This carrier collects the drive of three small planets and passes it to a sun gear on the same axis: up to 5.8 N m in the last degrees of a tightening, and up to 2,650 rpm while the bolt is run down, never both at once. It has no bearing and must find its centre from the gears around it. With its front face as datum, a thrust washer runs 0.1 mm ahead; the planets, 9 mm wide, start 6.6 mm behind, each with a 0.5 mm shim in front, on hardened 5 mm pins 14 mm long, 10.2 mm from the axis. The sun is driven by its own 18 teeth of module 0.4, turned down to 7.2 mm across for 5.8 mm behind the datum. Ring teeth around it have their tips on 32.8 mm. Production is 400 a year.

A plain disc does the job: 31 mm across and 6 mm thick, turned from toughened 42CrMo4. It has 0.9 mm of air to the ring's teeth, so it can float and centre itself.

Each pin carries 5.8 / (3 × 0.0102) = 190 N, about 5.1 mm from the disc. Bending stress in a 5 mm pin is 190 × 5.1 / 12.3 = 79 MPa, so pins held at one end are enough and no second disc is needed. They are pressed 4.5 mm deep into reamed holes, until 9.5 mm stand out. The press must set that height, as the ledge where the reaming ends is only 0.09 mm wide and the pins' chamfers slip past it. 2.5 mm holes through the floor let them be driven out.

The bore is broached with 18 gaps that take the sun's own teeth, with tips on 6.5 mm. The sun needs no separate spline or key.

CAD program (CadQuery, mm):

```python
"""First carrier."""

import math
import cadquery as cq


class InnerTeeth:
    def __init__(self, count, backlash, bore, root):
        self.count = count
        self.backlash = backlash
        self.bore = bore
        self.root = root


def polar(radius, angle):
    return radius * math.cos(math.radians(angle)), radius * math.sin(math.radians(angle))


DRILL_POINT = 140
REAM_STOCK, REAM_RUN_OUT = 0.2, 0.7
RACE_PIN_PRESS = 0.025
HK0509 = (5, 9, 9)  # needle bearing, one in each planet: bore, outside, width; C0 is 1.95 kN, against 0.19 kN
MODULE = 0.4
SUN = 18
PLANET = 33
BACKLASH = 0.04
ORBIT = MODULE * (SUN + PLANET) / 2
PLANET_ANGLES = (0, 120, 240)
PIN_SPOTS = [polar(ORBIT, angle) for angle in PLANET_ANGLES]
TOOTH_EDGE = 0.2
PIN_D = HK0509[0]
FIRST_PIN_SEAT = 4.5
KNOCK_OUT = 2.5  # through the floor of each pin's hole, so that the pin can be driven out from the front
CARRIER_D = 31
DISC_T = 6
SPLINE_D = MODULE * SUN  # the second sun's teeth, turned down to a shoulder, are its spline in the first carrier
SPLINE = InnerTeeth(SUN, BACKLASH / 2, 6.5, SPLINE_D + 0.1)


def flank(module, teeth, backlash, radii, pressure=20):
    """(radius, half the tooth's angle) on an involute."""
    base = module * teeth / 2 * math.cos(math.radians(pressure))

    def involute(r):
        angle = math.acos(min(base / r, 1))
        return math.tan(angle) - angle

    half = (math.pi * module / 2 - backlash) / (module * teeth) + involute(module * teeth / 2)
    return [(r, math.degrees(half - involute(r))) for r in radii]


def inner_flank(teeth, points):
    """One flank of an inner gear's gap, from just inside its bore to its root."""
    low, high = teeth.bore / 2 - 0.05, teeth.root / 2
    return flank(MODULE, teeth.count, -teeth.backlash, [low + (high - low) * k / (points - 1) for k in range(points)])


def inner_gaps(teeth, length):
    """The gaps of an inner gear that has a gap on +X."""
    a, b, c = (polar(*spot) for spot in inner_flank(teeth, 3))
    gap = (
        cq.Workplane("XY")
        .moveTo(*a)
        .threePointArc(b, c)
        .lineTo(c[0], -c[1])
        .threePointArc((b[0], -b[1]), (a[0], -a[1]))
        .close()
        .extrude(length)
        .val()
    )
    return cq.Workplane("XY").polarArray(0, 0, 360, teeth.count).eachpoint(lambda loc: gap.moved(loc))


def point_length(d):
    return d / 2 / math.tan(math.radians(DRILL_POINT / 2))


def pin_holes():
    """Reamed seats for the pins, each with its drilled run-out and knock-out hole."""
    reamed = PIN_D - RACE_PIN_PRESS
    drilled = round(reamed - REAM_STOCK, 1)
    seat = DISC_T - FIRST_PIN_SEAT
    run_out = seat - REAM_RUN_OUT
    hole = (
        cq.Workplane("XZ")
        .polyline([
            (0, DISC_T),
            (reamed / 2 + 0.3, DISC_T),
            (reamed / 2, DISC_T - 0.3),
            (reamed / 2, seat),
            (drilled / 2, seat),
            (drilled / 2, run_out),
            (KNOCK_OUT / 2, run_out - point_length(drilled - KNOCK_OUT)),
            (KNOCK_OUT / 2, -1),
            (0, -1),
        ])
        .close()
        .revolve(360, (0, 0, 0), (0, 1, 0))
        .val()
    )
    return cq.Workplane("XY").pushPoints(PIN_SPOTS).eachpoint(lambda loc: hole.moved(loc))


carrier = (
    cq.Workplane("XY")
    .circle(CARRIER_D / 2)
    .extrude(DISC_T)
    .edges("%CIRCLE")
    .chamfer(TOOTH_EDGE)
    .cut(cq.Workplane("XY").circle(SPLINE.bore / 2).extrude(DISC_T))
    .cut(inner_gaps(SPLINE, DISC_T))
    .cut(pin_holes())
)

result = carrier
```
